A valve actuator's upright steel shaft swings through 90 degrees in an aluminium seat of 25 mm bore, and needs a bearing at its lower end that runs half a million cycles on its first grease, between -20 and 80 °C. From the housing's underside, the shaft offers a groove from 4.5 to 8.7 mm high, with a root of 22.9 mm between journal faces of 24.5 mm, and the bearing must get over those faces at assembly. The worst side load here is about 0.43 kN, when the shaft stalls against its stop; 20,000 bearings are needed a year.

The bearing must pass a 24.5 mm journal and settle on a 22.9 mm root, so it is a ring with a slit, sprung open by hand. POM runs well on grease against aluminium and bends this far without harm. Injection moulding gives the finished part with no machining.

The wall is 1 mm and the outside 24.9 mm, which leaves 0.1 mm of play in the seat. The ring stands 0.2 mm proud of the journal, so the metal faces stay apart. It is 4 mm high in a 4.2 mm groove.

The slit is 1 mm wide. From 20 to 80 °C the ring grows about π x 23.9 x 0.00011 x 60 = 0.5 mm round its length, so the slit never closes. The walls have no draft, so the load spreads over the full height: 430 / (24.9 x 4) = 4.3 MPa.

The part in build123d (millimetres):

```python
"""Lower bearing. Its lower face is at z = 0, which sits 4.6 mm above the housing's underside."""

from build123d import *

lower_seat_d = 25
lower_bearing_h = 4
bearing_t, bearing_play, bearing_slit = 1, 0.1, 1                                     # split POM rings, without draft; the slit takes their growth
seat_d = lower_seat_d
height = lower_bearing_h
wall = bearing_t
slit = bearing_slit

outer = (seat_d - bearing_play) / 2
with BuildPart() as ring:
    with BuildSketch():
        Circle(outer)
        Circle(outer - wall, mode=Mode.SUBTRACT)
        Rectangle(seat_d, slit, align=(Align.MIN, Align.CENTER), mode=Mode.SUBTRACT)
    extrude(amount=height)

result = ring.part
```
